A camera head tilts between two cheeks on the sides of a robot's tilt box. One cheek houses a pair of gears, the other the head's cable. A single design for both sides is wanted. The datum is the tilt axis on the box's face: x aft, z outward.

- Tilt bearing: 15 × 21 × 4 mm, its inner face at z 0.
- Gear motor, 22 mm, from inside the box at x −32, its face at z 0: pilot 8 mm, two M3 threads at x −32 ±8.5.
- Gears: 33.6 mm across, on both axes, from z 6 to 11.
- Cable: leaves through the bearing and enters the box at x −56 through a 10 mm passage.
- Box threads: M3 at x −66, y ±9.
- A flat lid with a gasket must close the outside.
- Gear force: up to 150 N between the two axes.
- Outdoors; 800 a year.

One part can serve both sides if it is symmetrical about the line through the two axes, so every hole lies on that line or in mirrored pairs. The gear side leaves the cable hole unused, the cable side the motor seat.

The cheek is milled from 6061-T6 in two set-ups, as a rounded bar 116 × 40 × 12 mm. Its floor is 5 mm thick: 4 for the bearing and a 1 mm lip, open to 19 mm, that stops the outer ring. The motor's screws are countersunk into the same floor, so the gears run 1 mm above it.

Two round pockets of 35.5 mm clear the gears by about 1 mm and leave walls of 2.25 mm. A straight pocket joins them to the cable hole and the box screws. Two lid screws sit in the solid corners where the round pockets meet, and the third at the far end. All three threads are M2.5, 7 mm deep.

CAD program (CadQuery, mm):

```python
"""Tilt cheek. One houses the tilt gears, the other the head's cable; z = 0 lies on the tilt box."""

import cadquery as cq

CLEAR = {2: 2.4, 2.5: 2.9, 3: 3.4, 4: 4.5, 5: 5.5, 6: 6.6}  # ISO 273 clearance holes
SINK = {3: 6.8, 4: 9.1, 5: 11.3}  # countersinks for ISO 10642
LEAD_IN = 0.8
BOND = 0.1
LID_THREAD = 7
GEARMOTOR_PILOT = 8
GEARMOTOR_PCD = 17
TILT_GEAR_MODULE, TILT_GEAR_TEETH = 0.8, 40
TILT_BEARING_OUTSIDE, TILT_BEARING_WIDTH = 21, 4
CHEEK_T, CHEEK_R, CHEEK_L, CHEEK_WALL, CHEEK_WIRE = 12, 20, 76, 5, 56
CHEEK_SCREWS, CHEEK_LID_SCREWS = ((-66, -9), (-66, 9)), ((-16, -15.5), (-16, 15.5), (-82, 0))
CENTRE = [(0, 0)]

TILT_MOTOR_Y = -TILT_GEAR_MODULE * TILT_GEAR_TEETH

floor = cq.Workplane("XY", origin=(0, 0, CHEEK_WALL))
top = cq.Workplane("XY", origin=(0, 0, CHEEK_T))

pocket = (
    cq.Sketch()
    .push([((TILT_MOTOR_Y - CHEEK_L) / 2, 0)])
    .rect(CHEEK_L + TILT_MOTOR_Y, 28)
    .reset()
    .vertices()
    .fillet(4.5)
    .reset()
    .push([(0, 0), (TILT_MOTOR_Y, 0)])
    .circle(35.5 / 2)
    .reset()
    .clean()
)

cheek = (
    cq.Workplane("XY")
    .center(-CHEEK_L / 2, 0)
    .slot2D(CHEEK_L + 2 * CHEEK_R, 2 * CHEEK_R)
    .extrude(CHEEK_T)
    .cut(floor.placeSketch(pocket).extrude(CHEEK_T - CHEEK_WALL))
    .cut(cq.Workplane("XY").circle(TILT_BEARING_OUTSIDE / 2).extrude(TILT_BEARING_WIDTH))
)
cheek = cheek.faces("<Z").edges(cq.selectors.RadiusNthSelector(0)).chamfer(LEAD_IN / 2)

cheek = (
    cheek.copyWorkplane(floor)
    .pushPoints(CENTRE)
    .hole(TILT_BEARING_OUTSIDE - 2)
    .pushPoints([(-CHEEK_WIRE, 0)])
    .cskHole(10, 11, 90)
    .pushPoints(CHEEK_SCREWS)
    .hole(CLEAR[3])
    .pushPoints([(TILT_MOTOR_Y, 0)])
    .hole(GEARMOTOR_PILOT + BOND)
    .pushPoints([(TILT_MOTOR_Y - GEARMOTOR_PCD / 2, 0), (TILT_MOTOR_Y + GEARMOTOR_PCD / 2, 0)])
    .cskHole(CLEAR[3], SINK[3], 90)
    .copyWorkplane(top)
    .pushPoints(CHEEK_LID_SCREWS)
    .hole(2.5, LID_THREAD)
)

result = cheek
```
